Two of a 24 g quadcopter's four rotors turn anticlockwise, seen from above. This is their propeller, driven directly and changed by hand. Heights are in mm above the motor's front face.

- Shaft: 0.8 across, plain, ending at 5. A fixed nose round it, 2.2 across, ends at 0.5.
- A fixed shroud with a 4.4 bore surrounds the shaft up to 3.4; its outside is 6.3 across.
- Neighbouring rotors are the same size on axes 41 away; leave 2 or more between tips.
- Thrust: 6 g in hover, about 11 g in bursts.
- Torque: 0.26 mN m continuous, 0.42 in bursts, at up to 36,700 rpm.
- 400,000 a year.

Thin blades decide the material: PA6 fills sections that average 0.6 mm in this shop's moulds, where PP needs 0.7 and ABS 0.9. Two blades of 37.6 mm leave 3.4 mm between neighbouring tips.

The chord is widest, 5.2 mm, at 12 mm radius. The blade angle falls from 20.5° near the hub to 12° at the tip, because the tip moves faster. At full speed the tip runs at 72 m/s, and the pull at the root of an even blade would be 1140 x 72² / 2 = 3 MPa. The wider middle adds a little, and the sum is still small for PA6.

The 3.7 mm hub turns inside the shroud with 0.35 mm all round, and the blades pass about 0.5 mm above it. Three flats in the bore grip the plain shaft by 0.06 mm. That should carry the torque and still let go by hand; both are to be tested. The bore is blind and 3.7 mm deep, so the hub stops 0.8 mm above the motor's nose however hard it is pushed. The domed top has a small dimple.

The model, in FreeCAD:

```python
"""Propeller CCW. z = 0 is the hub's underside, 1.3 above the motor's front face.

MOTOR_SEAT and HUB_BOTTOM are heights above the floor that the quadcopter stands on.
"""

import math
import FreeCAD as App
import Part
from FreeCAD import Vector

MOTOR_L = 15
SHAFT_D = 0.8
SHAFT_OUT = 5
MOTOR_SEAT = 10.8
MOTOR_FACE = MOTOR_SEAT + MOTOR_L
HUB_BOTTOM, HUB_D, DOME_D, HUB_H, DIMPLE_D, DIMPLE_L = 27.1, 3.7, 3.4, 6, 0.8, 1.2
HUB_BORE, HUB_GRIP, HUB_FLATS = 0.9, 0.06, 3
HUB_DEEP = MOTOR_FACE + SHAFT_OUT - HUB_BOTTOM
BLADE_Z, BLADE_EDGE = 3.4, 0.3
BLADE = (  # radius, chord, pitch angle, thickness
    (0.6, 2.7, 22, 0.85), (3, 3.6, 20.5, 0.85), (6, 4.6, 18.5, 0.8), (9, 5.1, 16.5, 0.75), (12, 5.2, 15, 0.7),
    (14.5, 4.7, 14, 0.7), (16.4, 3.8, 13, 0.65), (17.8, 2.6, 12.5, 0.55), (18.5, 1.5, 12, 0.45), (18.8, 0.6, 12, 0.35))


def tan(degrees):
    return math.tan(math.radians(degrees))


def blade_plane(radius, angle, hand):
    """Across the blade, x along the chord; the leading edge is the higher one."""
    x_dir = Vector(0, 1, hand * tan(angle)).normalize()
    z_dir = Vector(1, 0, 0)
    return App.Placement(Vector(radius, 0, BLADE_Z), App.Rotation(x_dir, z_dir.cross(x_dir), z_dir, "ZXY"))


hand = 1

sections = []
for radius, chord, angle, thickness in BLADE:
    half, edge, skew = chord / 2, BLADE_EDGE / 2, hand * BLADE_EDGE / 2 * tan(angle)
    plane = blade_plane(radius, angle, hand)
    start, top, end, low_end, low_start = [plane.multVec(Vector(x, y, 0)) for x, y in (
        (-half + skew, edge), (0, thickness - edge), (half + skew, edge), (half - skew, -edge), (-half - skew, -edge))]
    back = Part.Arc(start, top, end).toShape()
    sections.append(Part.Wire([
        back,
        Part.makeLine(end, low_end),
        Part.makeLine(low_end, low_start),
        Part.makeLine(low_start, start),
    ]))
blade = Part.makeLoft(sections, True, False, False, 8)

# the dome's arc is tangent to the hub's side and top
dome_r = DOME_D / 2 - 0.1
corner = Vector(DOME_D / 2, 0, HUB_H)
waist = Vector(HUB_D / 2, 0, BLADE_Z - 0.6)
down = (waist - corner).normalize()
reach = dome_r / math.tan(down.getAngle(Vector(-1, 0, 0)) / 2)
dome_start = corner + down * reach
dome_end = corner - Vector(reach, 0, 0)
centre = dome_end - Vector(0, 0, dome_r)
dome_mid = centre + (corner - centre).normalize() * dome_r

hub = Part.Wire([
    Part.makeLine(Vector(0, 0, 0), Vector(HUB_D / 2 - 0.05, 0, 0)),
    Part.makeLine(Vector(HUB_D / 2 - 0.05, 0, 0), waist),
    Part.makeLine(waist, dome_start),
    Part.Arc(dome_start, dome_mid, dome_end).toShape(),
    Part.makeLine(dome_end, Vector(0, 0, HUB_H)),
    Part.makeLine(Vector(0, 0, HUB_H), Vector(0, 0, 0)),
])
prop = Part.Face(hub).revolve(Vector(0, 0, 0), Vector(0, 0, 1), 360)
prop = prop.fuse([blade, blade.rotated(Vector(0, 0, 0), Vector(0, 0, 1), 180)]).removeSplitter()

# flats grip the shaft, and the bore's floor stops the hub clear of the motor
flats_r = (SHAFT_D - HUB_GRIP) / 2 / math.cos(math.pi / HUB_FLATS)
corners = [Vector(flats_r * math.cos(2 * math.pi * i / HUB_FLATS), flats_r * math.sin(2 * math.pi * i / HUB_FLATS), 0)
           for i in range(HUB_FLATS)]
flats = Part.Face(Part.makePolygon(corners + corners[:1])).extrude(Vector(0, 0, HUB_DEEP))
bore = Part.makeCylinder(HUB_BORE / 2, HUB_DEEP).common(flats)
prop = prop.cut(bore)
prop = prop.cut(Part.makeCone(HUB_BORE / 2 + 0.3, HUB_BORE / 2 - 0.1, 0.4))
prop = prop.cut(Part.makeCylinder(DIMPLE_D / 2, DIMPLE_L, Vector(0, 0, HUB_H - DIMPLE_L)))

result = prop.removeSplitter()
Part.show(result)
```
